Design the frame that closes the rear end of a small aircraft's tail boom and carries the edges of a removable deck cover. Heights are from the keel at the end face, widths from the centre line. The boom's 2 mm skin is 218 mm wide and 76 mm high outside. An end plate is held by 2.2 mm thread-forming screws at (0, 7), (±60, 10), (±99, 41) and (±60, 62) mm. An eighth, at (0, 69), goes into the cover's own lug, which is 12 mm wide and deep, with its underside 65.5 mm up. A lamp at (−19, 39) and a 26 × 12 mm socket at (−65, 36) reach in through the plate with their leads. The cover lies flush in a 140 mm wide opening in the deck, which runs forward past another frame, whose rear face is 160 mm ahead of the end. On that face stand the 4 mm thick feet of the two tail mounts, from 66 mm outward on either side and up to the skin. Loads are handling only; 40 a year.

One printed PA12 piece can be both the ring for the end plate and the ledges for the cover, with no joint between them. The ring follows the inside of the skin and is 12 mm deep, so the seven 1.7 mm pilot holes can go in 10 mm and stay blind. Its window is 166 × 40 mm. That clears the socket's outer end by 5 mm and still leaves solid nylon round every screw. At the top a notch 12.6 mm wide takes the cover's lug.

Two arms run forward from the ring under the edges of the deck opening. Each is 12 mm wide and 2.5 mm thick: 7 mm is bonded under the skin and 5 mm stands out as a ledge for the cover. They stop 5 mm short of the next frame, and so 1 mm clear of the tail mounts' feet.

CAD program (CadQuery, mm):

```python
"""End frame. Its two arms are the deck cover's ledges.

x runs to port, y aft and z up. The end face lies at y = 2244 and its keel at z = 55, so each z is 55 mm more than the brief's height.
"""

import math
import cadquery as cq

SIDES = (1, -1)  # port, starboard
PLY = 4
PILOT = {2.2: 1.7, 2.9: 2.3}  # for thread-forming screws in nylon
BODY_WALL, CORNER_RELIEF = 2.0, 3
LINING = BODY_WALL + 0.12  # how far under the outer face lies what is bonded into the body
CHINE_Z = 20  # height of the front body's middle chine
BOOM_Y = 1400
END_Y = 2244
UPPER = [
    (200, 86, 0, 70, 72, 41, 25, 73), (320, 114, 0, 88, 90, 51, 25, 92), (420, 134, 0, 100, 103, 60, 25, 105),
    (510, 150, 0, 108, 112, 66, 26, 115), (650, 170, 0, 118, 121, 74, 50, 136), (790, 179, 3, 124, 128, 82, 76, 156),
    (900, 176, 30, 120, 133, 87, 81, 161), (1000, 167, 33, 100, 136, 89, 83, 164), (1100, 153, 20, 72, 138, 89, 83, 166),
    (1220, 135, 2, 40, 140, 89, 83, 167), (1300, 133, 0, 36, 142, 89, 83, 167), (1430, 133, 0, 36, 143, 89, 83, 167)]
LOWER = [
    (200, -62, 69, -36, 15), (320, -76, 87, -47, 15), (420, -86, 99, -54, 15), (510, -93, 108, -60, 14), (650, -101, 116, -68, -28),
    (790, -106, 121, -75, -69), (900, -108, 123, -78, -72), (1100, -108, 125, -79, -73), (1220, -100, 127, -72, -66),
    (1300, -87, 129, -62, -56), (1430, -60, 131, -45, -39)]
TAIL_END = (131, 105, 103, 109, 95, 88, 61, 55)  # crown; upper, middle and lower chine x and z; keel
DECK_COVER = (70, 2060)
TAIL_FRAME_Y = 2080
END_SCREWS = [(0, 124), (0, 62), *((x * s, z) for x, z in ((60, 117), (99, 96), (60, 65)) for s in SIDES)]


def room(x0, x1, y0, y1, z0, z1):
    """The space between these bounds."""
    return cq.Workplane(origin=(x0, y0, z0)).box(x1 - x0, y1 - y0, z1 - z0, centered=False)


def along(rows, s):
    """The row at station s, on curves that pass through the given rows and never overshoot them."""
    rates = [[(v - u) / (b[0] - a[0]) for u, v in zip(a, b)] for a, b in zip(rows, rows[1:])]
    slopes = [rates[0], *([2 * p * q / (p + q) if p * q > 0 else 0 for p, q in zip(a, b)] for a, b in zip(rates, rates[1:])), rates[-1]]
    k = min(max(sum(r[0] <= s for r in rows) - 1, 0), len(rows) - 2)
    h = rows[k + 1][0] - rows[k][0]
    t = (s - rows[k][0]) / h
    return [(1 + 2 * t) * (1 - t) ** 2 * a + t * (1 - t) ** 2 * h * p + t * t * (3 - 2 * t) * b + t * t * (t - 1) * h * q
            for a, b, p, q in zip(rows[k], rows[k + 1], slopes[k], slopes[k + 1])][1:]


def steps(a, b, count):
    return [a + (b - a) * k / (count - 1) for k in range(count)]


def between(a, b, t):
    return tuple(u + (v - u) * t for u, v in zip(a, b))


def inset(line, s, wall):
    """The points of line(s), moved to their left by a wall measured square to the skin."""
    points, before, after = ([cq.Vector(*p) for p in line(s + d)] for d in (0, -1, 1))
    left = [cq.Vector(a.y - b.y, b.x - a.x).normalized() for a, b in zip(points, points[1:])]
    out = []
    for p, a, b, m, n in zip(points, before, after, [left[0], *left], [*left, left[-1]]):
        way = (m + n).normalized()
        slope = abs((b - a).dot(way)) / 2
        p = p + way * (wall * math.hypot(1, slope) / way.dot(m))
        out.append((p.x, p.y))
    return out


def station(y):
    """The plane across the body at y: x to port, then z up."""
    return cq.Workplane("XZ", origin=(0, y, 0))


def crowned(crown, edge, s):
    return crown - (crown - edge) * (0.72 * s ** 2 + 0.28 * s ** 4)


def boom_row(y):
    crown, _, _, x, z, _, half = along(UPPER, BOOM_Y)
    keel, low_x, low_z, _ = along(LOWER, BOOM_Y)
    return between((crown, x, z, half, CHINE_Z, low_x, low_z, keel), TAIL_END, (y - BOOM_Y) / (END_Y - BOOM_Y))


def boom_line(y):
    """The port half of the boom at y, from the keel to the crown and a little past both."""
    crown, x, z, half, mid, low_x, low_z, keel = boom_row(y)
    belly = [(low_x * s, keel + (low_z - keel) * s * s) for s in steps(-1 / 9, 1, 11)]
    return belly + [(half, mid)] + [(x * s, crowned(crown, z, s)) for s in steps(1, -1 / 14, 16)]


def whole_section(y, wall):
    """The whole outline of the boom at y."""
    p = inset(boom_line, y, wall)
    belly, top = ([(-u, v) for u, v in run[:0:-1]] + run for run in (p[1:11], p[-2:11:-1]))
    top = top[::-1]
    half, mid = p[11]
    return (
        station(y)
        .spline(belly, parameters=list(range(len(belly))))
        .lineTo(half, mid)
        .lineTo(*top[0])
        .spline(top, parameters=list(range(len(top))))
        .lineTo(-half, mid)
        .close()
        .val()
    )


def hull(start, end, wall=0.0):
    """A length of the whole body, or with a wall the room in it."""
    return cq.Workplane(obj=cq.Solid.makeLoft(
        [whole_section(y, wall) for y in steps(start, end, max(round((end - start) / 25), 3))]))


def lining(start, end):
    """What is bonded into the body; its corners are rounded, as a formed skin's are inside."""
    return hull(start, end, LINING).edges("not (<Y or >Y)").fillet(CORNER_RELIEF)


half, start = DECK_COVER[0], TAIL_FRAME_Y + PLY + 5
arms = (
    hull(start, END_Y - 11, LINING)
    .cut(hull(start - 1, END_Y, LINING + 2.5))
    .intersect(room(-half - 7, half + 7, 0, END_Y, 100, 200))
    .cut(room(5 - half, half - 5, 0, END_Y, 100, 200))
)
opening = station(END_Y + 1).center(0, 91).rect(166, 40).extrude(14).edges("|Y").fillet(16)
x, z = END_SCREWS[0]
notch = room(x - 6.3, x + 6.3, END_Y - 13, END_Y, z - 3.8, 200)
pilots = station(END_Y).pushPoints(END_SCREWS[1:]).circle(PILOT[2.2] / 2).extrude(10)

result = arms.union(lining(END_Y - 12, END_Y)).cut(opening).cut(notch).cut(pilots)
```
